This part joins a robot joint's reducer to the next link, turns an encoder ring at the joint's far end and shields the cable between. Heights are from the plane of the link's screws, toward the reducer.

- Reducer: face at 4 mm, Ø67 pilot 3.5 mm deep, 16 M4 threads on a 77 mm circle.
- Link: Ø104 H7 bore, seat at -4.5 mm; 24 radial M4 screws at 0, tips at radius 45.2 mm, 4 kN each; one 3 mm dowel at radius 48.8 mm.
- A cable slides across the front, so nothing may stand out there. It then turns into the axis; its plugs need Ø14.
- A rotor with a Ø19.5 bore spins round the axis from 17 to 97 mm.
- Grease seal: a hardened sleeve, bore Ø18.05, is bonded on the tube from 7.3 to 12.3 mm; the rotor's lip seal runs on it.
- Encoder ring: bore Ø17, from 101.5 to 107 mm, clocked by an M2 cone-point screw.
- Torque 140 N m lasting, 335 N m in a rare stop.
- 4,000 a year.

Flange and tube are one piece, so the encoder reads the output itself, with no joint between. 7075-T6 suits the loaded threads. The blank is forged with its stem, drilled through, turned on a centre in that bore and hard anodised.

In the hardest stop the 16 screws carry 335 / 0.0385 = 8.7 kN, or 544 N each; at a friction of 0.15 each must clamp with 3.6 kN. Their heads sink into counterbores 4.3 mm deep, clear of the cable.

The disc is 8.5 mm thick. Its radial threads are blind, and the link's screws engage by 6.8 mm, 1.7 times their diameter.

The tube is Ø18 with a Ø15 bore. It clears the rotor by 0.75 mm a side and lets the plugs through. At the front the bore opens in a 7 mm funnel to Ø29, in which the cable bends. The funnel's two edges and the mouths of the 16 counterbores are rounded by 0.5 mm before the part is anodised; left sharp, they could chafe the cable. A conical seat near the tube's end fixes the encoder ring's angle.

CAD program (CadQuery, mm):

```python
"""Large output flange. The output flange, in one piece with the tube that turns the joint encoder and shields the cables."""

import math
import cadquery as cq

PILOT_SLIP = 0.007
NOSE_BORE = 8  # from the arm's skin, whose radius is r, in to the link's bore
SEAT = 4.5
COUPLING_SCREW = (4, 10)
FLANGE_TAP = 7.9
FLANGE_DRILL = 9
DOWEL_AT = 11.2  # below the skin
DOWEL_IN = 5
DOWEL_TIGHT = 2.98
SLIP = 0.02
LEAD, PILOT_LEAD = 0.5, 0.3  # lead-in chamfers
THREAD = {4: (0.7, 4.5)}  # pitch, clearance hole
GEAR_FACE, GEAR_PILOT = 4, 3.5  # output face of the circular spline, and the depth of its pilot
CUP_FLOOR = 6
BEARING_WIDTH = 7
JOINT_RING, ENCODER_GAP = 5.5, 1.45  # width of the encoder ring; ring to board, the 0.9 reader chip included
SET_SCREW_AT = 3.3
SET_SEAT = (1.8, 0.8, 2)
RING_SLIP = 0.01
TUBE_FUNNEL = 7  # the tube's mouth in the output flange, in which the bus bends off the axis
CABLE_EDGE = 0.5  # radius of the edges over which the bus slides and bends
POST = 13
BOARD = 1.6

tube, tube_bore, tube_end = 9, 7.5, 8.5
r = 60
gear_length = 34
gear_pilot = 33.5
out_circle, out_screws = 38.5, (16, 4, 12)
stack, winding = 23, 5.5
RADIAL_SCREWS = {60: 24, 49: 12, 39: 8, 36: 16}  # by the radius of the coupling

# levels along the joint's axis
brim = GEAR_FACE + gear_length
front_bearing = brim + 1
stack_from = front_bearing + BEARING_WIDTH + 4
stack_to = stack_from + stack
floor = stack_to + winding + 1
back = floor + CUP_FLOOR
board = back + POST
joint_ring = board + BOARD + ENCODER_GAP
tube_to = joint_ring + JOINT_RING


def polar(r, angle, z=0):
    return cq.Vector(r * math.cos(math.radians(angle)), r * math.sin(math.radians(angle)), z)


def spaced(count, shift=0):
    """Angles all round, the first `shift` pitches from +x."""
    return [(k + shift) * 360 / count for k in range(count)]


def radial(r, angle, z=0):
    """A workplane on a round face, with its z pointing outward."""
    return cq.Workplane(cq.Plane(polar(r, angle, z), (0, 0, -1), polar(1, angle)))


def corners(outside, inside):
    """The closed outline of a turned piece. Both sides are (r, z) with z rising; a third number chamfers that corner."""
    ring, points = [*outside, *reversed(inside)], []
    for before, (r, z, *edge), after in zip(ring[-1:] + ring, ring, ring[1:] + ring[:1]):
        for other in (before, after) if edge else ():
            share = edge[0] / math.dist((r, z), other[:2])
            points.append((r + (other[0] - r) * share, z + (other[1] - z) * share))
        if not edge:
            points.append((r, z))
    return points


FLANGE_BOSS = GEAR_FACE + GEAR_PILOT - 0.2

pilot, seat = r - NOSE_BORE - PILOT_SLIP, tube_end - RING_SLIP
outline = corners(
    [(pilot, -SEAT, LEAD), (pilot, GEAR_FACE, LEAD), (gear_pilot - SLIP, GEAR_FACE), (gear_pilot - SLIP, FLANGE_BOSS, PILOT_LEAD), (tube, FLANGE_BOSS),
     (tube, joint_ring), (seat, joint_ring), (seat, tube_to, 0.3)],
    [(tube_bore, -SEAT, TUBE_FUNNEL), (tube_bore, tube_to, 0.3)],
)

(count, m, _), (screw, _) = out_screws, COUPLING_SCREW
front = cq.Workplane(cq.Plane((0, 0, -SEAT), (1, 0, 0), (0, 0, -1)))

flange = cq.Workplane("XZ").polyline(outline).close().revolve(360, (0, 0, 0), (0, 1, 0))
flange = (
    flange.copyWorkplane(front)
    .polarArray(out_circle, 180 / count, 360, count)
    .cboreHole(THREAD[m][1], 1.5 * m + 1.5, m + 0.3, SEAT + GEAR_FACE)
)


def cable_edge(e):
    """Mouths of the counterbores and the funnel, and the funnel's inner edge."""
    z = e.Center().z
    mouth = abs(z + SEAT) < 0.01 and e.radius() < out_circle
    return mouth or abs(z - (TUBE_FUNNEL - SEAT)) < 0.01


flange = flange.edges("%CIRCLE").filter(cable_edge).fillet(CABLE_EDGE)

# threads for the coupling's screws
for a in spaced(RADIAL_SCREWS[r]):
    flange = flange.copyWorkplane(radial(pilot, a)).cboreHole(screw - THREAD[screw][0], screw, FLANGE_TAP, FLANGE_DRILL)

# the seat of the set screw that clocks the joint's encoder ring
set_mouth, set_pilot, set_depth = SET_SEAT
flange = flange.copyWorkplane(radial(seat, 180, joint_ring + SET_SCREW_AT)).cskHole(set_pilot, set_mouth, 90, set_depth)

# the dowel that clocks the coupling
dowel = (
    cq.Workplane("XY", origin=polar(r - DOWEL_AT, 180 + 180 / RADIAL_SCREWS[r], -SEAT).toTuple())
    .circle(DOWEL_TIGHT / 2)
    .extrude(DOWEL_IN + 0.5)
)
flange = flange.cut(dowel)

result = flange
```
